- Pushes a solenoid's plunger back out when the current stops. Datum: front face of the end plate.
- End plate: flat steel, 16.8 x 15.9, with an 8 mm hole in the middle that gives no support.
- Plunger: 6 in diameter, comes out through that hole. Near its front is a groove 0.6 wide with a 5.4 floor; the groove's front wall is at 7.3 closed and 17.6 at rest.
- The spring is pushed on over the 6 mm head and must then hold itself.
- Force: at least 0.11 N at rest, to return a sliding load; no more than 0.16 N there and 0.30 N closed, or the weak coil stalls.
- 250,000 cycles, dry, warm from the coil.

The two seats differ: a plate with an 8 mm hole at one end, a 5.4 groove at the other. A cone joins them. A cylinder that fits the groove would stand over the hole.

The wire is 301 stainless, 0.3 thick, coiled in about eight turns from 13.6 outside. Each turn of the cone loses 0.47 in radius, more than the wire's thickness, so the turns nest. Closed, the first four lie flat on the plate and the rest climb along the plunger to 7.3, the height at which the piece is drawn.

The free length is 29. The widest turn is coiled flat and does no work; the six and a half from there to the groove give about 0.0124 N/mm (shear modulus 71 GPa). That makes 0.14 N at rest and 0.27 N closed, inside both limits; samples must confirm it. The rate holds only while these turns stay off the plate, so the wide ones need more pitch: 6.4, 5.0 and 3.8 for the three after the flat one, then 3.9 up to the groove. At an even pitch they would settle early, and the closed force would be 0.34 N, too much for the coil.

The last 260° of wire lie on the groove's floor, sunk flush with the plunger. They are coiled 0.15 smaller than the groove, so that they spring over the head and then grip.

CAD program (CadQuery, mm):

```python
"""Return spring. Right-handed and conical: the wide turns nest on the end plate, the last grips the plunger's groove.

Drawn closed, along +X. x = 0 is the middle of the wire in the widest turn, 0.15 in front of the end plate's face.
"""

import math

import cadquery as cq

FRAME_LENGTH = 29.5
PRONG_PROUD = 1                 # prongs beyond the end plate
PLATE_FRONT = FRAME_LENGTH - PRONG_PROUD
HEAD_X = 36.8                   # face of the head, closed
HEAD_LENGTH = 1                 # in front of the spring's groove
GROOVE_D = 5.4                  # one wire deep: the spring's end turn springs over the head and lies sunk in it
SPRING_WIRE = 0.3
SPRING_OUTER = 13.6
SPRING_TAPER = 0.47             # radius lost in a turn: more than the wire, so that the turns nest
SPRING_END_R = (GROOVE_D + SPRING_WIRE) / 2
SPRING_FITTED = HEAD_X - HEAD_LENGTH - PLATE_FRONT      # 7.3 closed, 17.6 at rest
SPRING_FLAT_HALVES = 8          # half turns that lie on the end plate when closed
SPRING_RISE = [0.5, 1.5, 2.3, 3.5, 4.8, 6.4]        # height after each further half turn, up to the groove
SPRING_LAST_ARC = 80            # degrees beyond the last whole half turn; both lie on the floor of the groove


def spring_arcs():
    """(degrees, radius, rise) of each arc of the closed spring, from its wide end."""
    cone = [0] * (SPRING_FLAT_HALVES + 1) + SPRING_RISE
    heights = cone + [SPRING_FITTED - SPRING_WIRE] * 2
    radii = [(SPRING_OUTER - SPRING_WIRE - k * SPRING_TAPER) / 2 for k in range(len(cone))] + [SPRING_END_R] * 2
    halves = [(180, (radii[k] + radii[k + 1]) / 2, heights[k + 1] - heights[k]) for k in range(len(heights) - 1)]
    return halves + [(SPRING_LAST_ARC, SPRING_END_R, 0)]


points, step = [cq.Vector(0, 0, (SPRING_WIRE - SPRING_OUTER) / 2)], 20
for k, (degrees, radius, rise) in enumerate(spring_arcs()):
    start, inward = points[-1], (-1) ** k * radius
    for a in range(step, degrees + 1, step):
        turn = math.radians(a)
        points.append(start + cq.Vector(rise * a / degrees, inward * math.sin(turn), inward * (1 - math.cos(turn))))

wire = cq.Workplane("XY").spline(points)
spring = (
    cq.Workplane(cq.Plane(origin=points[0], normal=wire.val().tangentAt(0)))
    .circle(SPRING_WIRE / 2)
    .sweep(wire, isFrenet=True)
)

result = spring
```
